Pallets are rolled onto a lift table over either end of its deck. This part stiffens the end edge from below, and the same piece serves both ends.

Measured across the deck from its centreline:

- The deck is a folded pan of 4 mm sheet. Its side skirts have their inner faces at ±646 mm, and its folds an inner radius of 4 mm. An end skirt runs along the part's outer face. All skirts end 62 mm below the sheet's underside.
- Side tubes, 40 mm wide, butt against the inner face at ±626 mm.
- Lengthwise members support it at ±230 mm at one end of the deck, and at ±275 mm at the other.
- Up to 400 kg may bear anywhere on the edge.

Annual need: 600, for indoor tables at 5 to 40 °C.

The worst place for the load is a corner of the deck. If the side tube gave no help there, 400 kg would bend this tube over the support at 230 mm with 3.92 × (0.642 − 0.23) = 1.6 kN m.

A 60 × 40 × 3 mm tube in S235, set upright, has a section modulus of about 8.5 cm³. The stress is then about 190 N/mm² against a yield of 235. The 60 mm height stays 2 mm inside the skirt's edge.

The tube runs across the ends of the side tubes, so that they can be sawn square and welded against a flat face. It is 1284 mm long and stops 4 mm short of each side skirt. Its sawn ends have sharp upper edges, and the fold's radius begins exactly there; a longer tube would ride up on it. Along its length the tube's own rounded corner clears the end fold.

The ends stay open, so the tube needs no vent for welding. Sawing is the only operation before it is welded in and powder-coated.

The part in FreeCAD (millimetres):

```python
"""End tube."""

import FreeCAD as App
import Part
from FreeCAD import Vector

DECK_W = 1300
DECK_T = 4
DECK_R = 4
FRAME_TUBE = (40, 60, 3)  # wide, high, wall
END_TUBE_L = DECK_W - 2 * (DECK_T + DECK_R)


def rounded_bar(wide, high, radius, length):
    """Bar along Y, centred on the origin, with its long edges rounded."""
    bar = Part.makeBox(wide, length, high, Vector(-wide / 2, -length / 2, -high / 2))
    long_edges = [e for e in bar.Edges if abs(e.Length - length) < 1e-6]
    return bar.makeFillet(radius, long_edges)


wide, high, wall = FRAME_TUBE
length = END_TUBE_L

outside = rounded_bar(wide, high, 2 * wall, length)
inside = rounded_bar(wide - 2 * wall, high - 2 * wall, wall, length)

result = outside.cut(inside)
Part.show(result)
```
